Joining the roll bearing of a robot's forearm to its wrist, this link is 321 mm long and lets two coaxial drive shafts, 25 mm over the outer one, pass inside. At its rear face it meets a spindle with a 60 mm spigot, 4 mm high, and eight M8 clearance holes on a 98 mm circle; at the front face the wrist has M8 threads at 21 mm pitch in two rows of three, 58 mm above and below the axis, and two 6 mm dowel holes at (±53, 36). The outer shaft's front bearing, 42 mm outside and 12 mm wide, lies 308 to 320 mm from the rear face, in the wrist's oil, which must stay out of the tube; the tool pulls sideways with 196 N at rest and 600 N in a hard stop, 579 mm from the rear face, and 1,500 links are needed each year. Between its rows of screws the wrist's face is open to its gears, 116 mm across and from 43.5 mm below the axis to 47 mm above. Two hose saddles, each held by an M4 screw, sit on top of the link, 51 and 125 mm from the rear face. A 6 mm notch in the left of the rear rim must face one in the bearing's housing when the roll axis stands at zero.

Stress is low: 600 N bend the tube's rear end with less than 7 MPa. Sag decides. A tube tapering from about 110 to 100 mm outside, with 6.5 to 7 mm of wall, gives some 0.03 mm at the tool under 196 N in ductile iron. Aluminium would give more than twice that.

Flanges at both ends and a hollow middle suit a sand casting, made lying round one core, then faced and bored at both ends.

The front flares to about 130 × 136 mm to reach the wrist's screws. Their heads sit behind a 12 mm flange, in scoops above and below, where a key gets at them from outside.

A cast wall near the front carries the shaft's bearing, which slides in its bore against a spring, so that the shaft's length needn't match the casting's. A 38 mm lip-seal seat behind it keeps the wrist's oil out. Both end faces have O-ring grooves.

CAD program (CadQuery, mm):

```python
"""Forearm tube. Its axis is x, with z up; the rear face lies at x = 301 and the front face at x = 622."""

import math
import cadquery as cq


def polar(r, angle, centre=(0, 0)):
    return centre[0] + r * math.cos(math.radians(angle)), centre[1] + r * math.sin(math.radians(angle))


def grown(circles, by):
    return [(u, v, r + by) for u, v, r in circles]


LEAD_IN = 0.5
WAVE_FITTED = 1.5
DRAFT = 2
NOTCH = 6
G6 = 0.016
DRILL_POINT = 140
GLAND_DEPTH = 1.5
GLAND_WIDTH = 2.65
PILOT = 4

DOWEL_SEAT = 12
TUBE_START = 301
TUBE_END = 622
SHAFT_SEAL = TUBE_END - 24
FLOATING_BEARING = TUBE_END - 13  # the outer shaft is located by its rear bearing; the front one slides in the tube, against a wave spring
TUBE_PROFILE = [(0, TUBE_START - 8), (77.3, TUBE_START - 8), (76, 312, 6), (55, 334, 30), (50, 560), (0, 562)]
TUBE_ROOM = [(0, 290), (26, 290), (26, 322), (48, 338, 12), (43.5, 560), (43, 601, 6), (27, 602, 3), (25, 593, 2), (15, 593), (15, 632), (0, 632)]
TUBE_FLARE = [(528, 44, 44, 38), (560, 52, 54, 36), (590, 62, 66, 26), (606, 65, 68, 24), (TUBE_END + 6, 65, 68, 24)]  # x, half width, half height, corner
SCOOP_FLOOR, TUBE_FLANGE = 51, 610
WRIST_SPOTS = [(y, z) for z in (-58, 58) for y in (-21, 0, 21)]
WRIST_DOWELS = [(-53, 36), (53, 36)]
PINION_AT = {5: polar(40, -30), 6: polar(40, 210)}
WRIST_GEAR_ROOM = [(*PINION_AT[6], 23.5), (*PINION_AT[5], 23.5), (28, 34, 13), (-28, 34, 13)]
SPINDLE_SEALS = (68, 110)  # O-rings inside and outside the spindle's screws
TUBE_SADDLES = ((352, 53.5), (426, 52))  # x, level


def rounded(workplane, points):
    """Draws a polygon (u, v, corner radius)."""
    points = [(*p, 0)[:3] for p in points]
    for k, (u, v, r) in enumerate(points):
        corner = cq.Vector(u, v)
        before, after = points[k - 1], points[(k + 1) % len(points)]
        a, b = ((cq.Vector(p[0], p[1]) - corner).normalized() for p in (before, after))
        half = a.getAngle(b) / 2
        start = corner + a * (r / math.tan(half)) if r else corner
        workplane = workplane.lineTo(start.x, start.y) if k else workplane.moveTo(start.x, start.y)
        if r:
            middle = corner + (a + b).normalized() * (r / math.sin(half) - r)
            end = corner + b * (r / math.tan(half))
            workplane = workplane.threePointArc((middle.x, middle.y), (end.x, end.y))
    return workplane.close()


def band(workplane, circles):
    """Draws a taut band round the circles (u, v, r), which follow each other anticlockwise."""
    normals = [
        math.degrees(math.atan2(b[1] - a[1], b[0] - a[0]) - math.acos((a[2] - b[2]) / math.dist(a[:2], b[:2])))
        for a, b in zip(circles, circles[1:] + circles[:1])
    ]
    for k, (u, v, r) in enumerate(circles):
        start, sweep = normals[k - 1], (normals[k] - normals[k - 1]) % 360
        first, middle, last = (polar(r, start + sweep * part, (u, v)) for part in (0, 0.5, 1))
        workplane = workplane.lineTo(*first) if k else workplane.moveTo(*first)
        workplane = workplane.threePointArc(middle, last)
    return workplane.close()


def spun(profile):
    """A profile (radius, x, corner radius) revolved about the x axis, with its seam away from the other features."""
    return (
        rounded(cq.Workplane("YX"), profile)
        .revolve(360, (0, 0, 0), (0, 1, 0))
        .rotate((0, 0, 0), (1, 0, 0), 37)
    )


def blind_hole(d, depth, pilot, pilot_depth):
    """A tapped or reamed hole down from the origin, with the pilot drill's deeper end."""
    tip = pilot / 2 / math.tan(math.radians(DRILL_POINT / 2))
    return (
        cq.Workplane("XZ")
        .polyline([
            (0, 0), (d / 2, 0), (d / 2, -depth), (pilot / 2, -depth),
            (pilot / 2, -pilot_depth), (0, -pilot_depth - tip),
        ])
        .close()
        .revolve(360, (0, 0, 0), (0, 1, 0))
        .val()
    )


# the cast skin: a turned tube that flares toward the wrist
sections = []
for x, wide, high, r in TUBE_FLARE:
    top = wide - high * math.tan(math.radians(DRAFT))
    points = [(wide, 0, 20), (top, high, r), (-top, high, r), (-wide, 0, 20), (-top, -high, r), (top, -high, r)]
    sections.append(rounded(cq.Workplane("YZ", origin=(x, 0, 0)), points).val())
flare = cq.Workplane(obj=cq.Solid.makeLoft(sections))

tube = (
    spun(TUBE_PROFILE)
    .union(flare)
    .edges(cq.selectors.BoxSelector((525, -90, -90), (565, 90, 90)))
    .fillet(20)
)

# scoops above and below, drafted toward their floors
scoop_outlines = []
for level in (SCOOP_FLOOR, 75):
    by = 1 - (75 - level) * math.tan(math.radians(4))
    outline = cq.Sketch().rect(72 + 2 * by, 62 + 2 * by).vertices().fillet(10 + by)
    scoop_outlines.append(outline.moved(cq.Location((0, 0, level))))
scoop = (
    cq.Workplane("XY", origin=(571, 0, 0))
    .placeSketch(*scoop_outlines)
    .loft(ruled=True)
    .faces("<Z").edges().fillet(3)
)
tube = tube.cut(scoop).cut(scoop.rotate((0, 0, 0), (1, 0, 0), 180))

# the room inside, and both end faces
tube = tube.cut(spun(TUBE_ROOM)).intersect(
    cq.Workplane("YZ", origin=(TUBE_START, 0, 0)).rect(170, 170).extrude(TUBE_END - TUBE_START)
)

spindle_face = cq.Workplane("ZY", origin=(TUBE_START, 0, 0))
wrist_face = cq.Workplane("YZ", origin=(TUBE_END, 0, 0))

# wrist seal
groove = grown(WRIST_GEAR_ROOM, 1)
tube = tube.cut(
    band(band(cq.Workplane("YZ", origin=(TUBE_END, 0, 0)), grown(groove, GLAND_WIDTH)), groove).extrude(-GLAND_DEPTH)
)

# spindle seals
for d in SPINDLE_SEALS:
    tube = tube.cut(
        cq.Workplane("YZ", origin=(TUBE_START, 0, 0)).circle(d / 2 + GLAND_WIDTH).circle(d / 2).extrude(GLAND_DEPTH)
    )

# spindle pilot
tube = tube.cut(spun([
    (0, TUBE_START), (30 + LEAD_IN, TUBE_START), (30, TUBE_START + LEAD_IN),
    (30, TUBE_START + PILOT + 1), (0, TUBE_START + PILOT + 1),
]))

# spindle screws, M8
spindle_screw = blind_hole(8, 14.5, 6.8, 14.5 + 2.5 * 1.25)
tube = (
    tube.copyWorkplane(spindle_face)
    .polarArray(49, 22.5, 360, 8)
    .cutEach(lambda loc: spindle_screw.moved(loc), True)
)

# shaft bearing
bearing, spring_seat = (42 + G6) / 2, FLOATING_BEARING - WAVE_FITTED
tube = tube.cut(spun([
    (0, TUBE_END), (bearing + LEAD_IN, TUBE_END), (bearing, TUBE_END - LEAD_IN), (bearing, spring_seat),
    (19 + LEAD_IN, spring_seat), (19, spring_seat - LEAD_IN), (19, SHAFT_SEAL),
    (16, SHAFT_SEAL), (16, 592), (0, 592),
]))

# axis 4 mark: a gauge blade drops into the notches of both links when their axis stands at 0
tube = tube.cut(
    cq.Workplane("YZ", origin=(TUBE_START, 0, 0))
    .moveTo(79.5, 0)
    .rect(13, NOTCH)
    .extrude(4)
    .edges("|X").fillet(NOTCH / 2 - 0.1)
)

# hose saddles, M4 with a spot face
saddle = cq.Workplane("XY").circle(19 / 2).extrude(4).moveTo(0, 0).circle(4 / 2).extrude(-7)
for x, level in TUBE_SADDLES:
    tube = tube.cut(saddle.translate((x, 0, level)))

# wrist screws
tube = tube.copyWorkplane(wrist_face).pushPoints(WRIST_SPOTS).hole(9, 16)

# dowels
dowel = blind_hole(6, DOWEL_SEAT, 5.8, DOWEL_SEAT + 1)
tube = (
    tube.copyWorkplane(wrist_face)
    .pushPoints(WRIST_DOWELS)
    .cutEach(lambda loc: dowel.moved(loc), True)
)

# screw seats
screw_seat = (
    cq.Workplane("XY", origin=(TUBE_FLANGE - 9, 0, SCOOP_FLOOR + 0.2))
    .rect(18, 70)
    .extrude(20)
    .edges("|Z").fillet(7)
)
tube = tube.cut(screw_seat).cut(screw_seat.rotate((0, 0, 0), (1, 0, 0), 180))

result = tube
```
